Design the seat that holds each end of a coil spring in a robot's wheel suspension. The spring is 40 mm outside, of 4.5 mm wire, and stands between two flat faces, each with an M6 tapped hole on the spring's axis. It presses with 470 N at rest and 640 N at full bump, when it is 60 mm long and one face has tilted by 3.6°. Floors are wet at times. Each robot has two springs, which makes 600 seats a year.

The seat must centre the spring, spread its load and stay put when the arm tilts. I turn it from 6061-T6 bar, which doesn't rust on a wet floor.

A 42 mm flange, 3 mm thick, carries the whole end coil. At 640 N on a ring 4.5 mm wide the pressure is only 1.3 MPa, and the flange lies flat on its support.

The spigot is 29.6 mm in a spring bore of 31 mm, so it guides with 0.7 mm a side and the coil can still tilt. It stands 11 mm above the flange, with a 1.5 mm chamfer to lead the spring on. Two spigots take 22 mm of the 60 mm left at full bump, so they never meet.

An 11 mm counterbore sinks the M6 cap screw's head below the top, and leaves a 6 mm floor to clamp.

The model, in OpenSCAD:

```openscad
// Spring seat.

$fn = 96;

SPRING_D = 40;
SPRING_WIRE = 4.5;
SEAT_T = 3;

spigot = SPRING_D / 2 - SPRING_WIRE - 0.7;
rim = SPRING_D / 2 + 1;

height = 14;
rim_chamfer = 0.4;
spigot_chamfer = 1.5;
hole_r = 3.3;
bore_r = 5.5;
bore_floor = 6;

module seat() {
    // Corners are (radius, z)
    rotate_extrude()
        polygon([
            [hole_r, 0],
            [rim - rim_chamfer, 0],
            [rim, rim_chamfer],
            [rim, SEAT_T - rim_chamfer],
            [rim - rim_chamfer, SEAT_T],
            [spigot, SEAT_T],
            [spigot, height - spigot_chamfer],
            [spigot - spigot_chamfer, height],
            [bore_r, height],
            [bore_r, bore_floor],
            [hole_r, bore_floor]
        ]);
}

seat();
```
